Seal the lid of a small radio box that rides on the outside of a robot, in rain and sun (IP54).

Take the box's outer corner as datum.
- Box rim: 82 × 140 mm outside, corners 7, walls 3 mm thick.
- A boss 9 mm across stands in each corner, its middle 7 mm in from both edges and its top level with the rim. Tapping screws of 2.9 mm go into the bosses through the lid.
- The lid is a flat 3 mm plastic plate, with a skirt that hangs outside the rim and sheds most of the rain.
- Gap between rim and lid when closed: 0.8 mm. There is no stop; only the screws set it.

The box is opened only to change the radio. 80 a year.

With a flat rim and a flat lid, a plain sheet gasket is the simplest seal. EPDM withstands weather. The sheet is soft closed-cell EPDM foam, 2 mm thick, and is squeezed by two fifths at the screws, where the lid stands 1.2 mm off the rim.

Solid EPDM, 1 mm thick in a gap of 0.8 mm, would seal only near the screws. To squeeze it by a fifth takes about 0.5 MPa, or 1.5 N on each millimetre of the 3 mm wall. Over the 126 mm between screws this would bow the lid by some 10 mm (plastic of 1700 MPa, skirt included), and there would be only 0.2 mm of squeeze to lose, so the middle of each long side would not be sealed. The foam presses with about 0.023 MPa, or 0.07 N on each millimetre. The lid then bows by about 0.45 mm, and of 0.8 mm of squeeze the foam keeps 0.35 mm in the middle, about a sixth of its thickness.

The gap of 0.8 mm would crush this foam by 60%, so the box's designer is asked to let the lid stand 1.2 mm off the rim at the corners. That takes no new part: once its head touches the lid, each screw gets three quarters of a turn more (its pitch is 1.1 mm). The lid's skirt, 6 mm deep, still reaches 4.8 mm below the rim, and the 9.5 mm screws reach 5.3 mm into the bosses.

The outline is the rim's own, 82 × 140 mm with 7 mm corners, so it is easy to lay in place before the lid's skirt closes round it.

The ring is 11 mm wide, much wider than the 3 mm wall. That lets it cover the corner bosses completely and take the screw holes in one piece. Each 3.2 mm hole keeps over 5 mm of foam on every side, so water that follows a screw down through the lid doesn't get into the box.

It is cut by laser from sheet; 80 a year need no punch.

The part in build123d (millimetres):

```python
"""Radio gasket. The box's outer corner lies at x = 66, y = -4, and the gasket's underside is z = 0."""

from functools import cache
from build123d import *

FOAM_T = 2  # soft closed-cell EPDM, free; the screws squeeze it to 1.2 at the corners
BOX_X = (66, 148)
BOX_Y = (-4, 136)
BOX_SCREWS = [(x, y) for x in (BOX_X[0] + 7, BOX_X[1] - 7) for y in (BOX_Y[0] + 7, BOX_Y[1] - 7)]
UP = (0, 0, 1)
ON_BASE = (Align.CENTER, Align.CENTER, Align.MIN)
CUT = Mode.SUBTRACT


def level(points, z, shift=(0, 0)):
    return [(x + shift[0], y + shift[1], z) for x, y in points]


def rod(d, z0, z1, at=((0, 0),), mode=Mode.ADD):
    with Locations(*level(at, z0)):
        Cylinder(d / 2, z1 - z0, align=ON_BASE, mode=mode)


def slab(xs, ys, zs, r=0, mode=Mode.ADD):
    """A block between two values on each axis, with upright edges of radius r."""
    outline = rounded([(xs[0], ys[0], r), (xs[1], ys[0], r), (xs[1], ys[1], r), (xs[0], ys[1], r)])
    extrude(Pos(0, 0, zs[0]) * outline, zs[1] - zs[0], dir=UP, mode=mode)


def rounded(points):
    """A polygon; a third number is that corner's radius."""
    with BuildSketch() as shape:
        Polygon(*[p[:2] for p in points], align=None)
        for x, y, r in (p for p in points if len(p) > 2 and p[2]):
            fillet(shape.vertices().sort_by_distance((x, y, 0))[0], r)
    return shape.sketch


def inside(span, by):
    return span[0] + by, span[1] - by


@cache
def make_radio_gasket():
    with BuildPart() as gasket:
        slab(BOX_X, BOX_Y, (0, FOAM_T), 7)
        slab(inside(BOX_X, 11), inside(BOX_Y, 11), (0, FOAM_T), 4, CUT)
        rod(3.2, 0, FOAM_T, BOX_SCREWS, CUT)
    return gasket.part


result = make_radio_gasket()
```
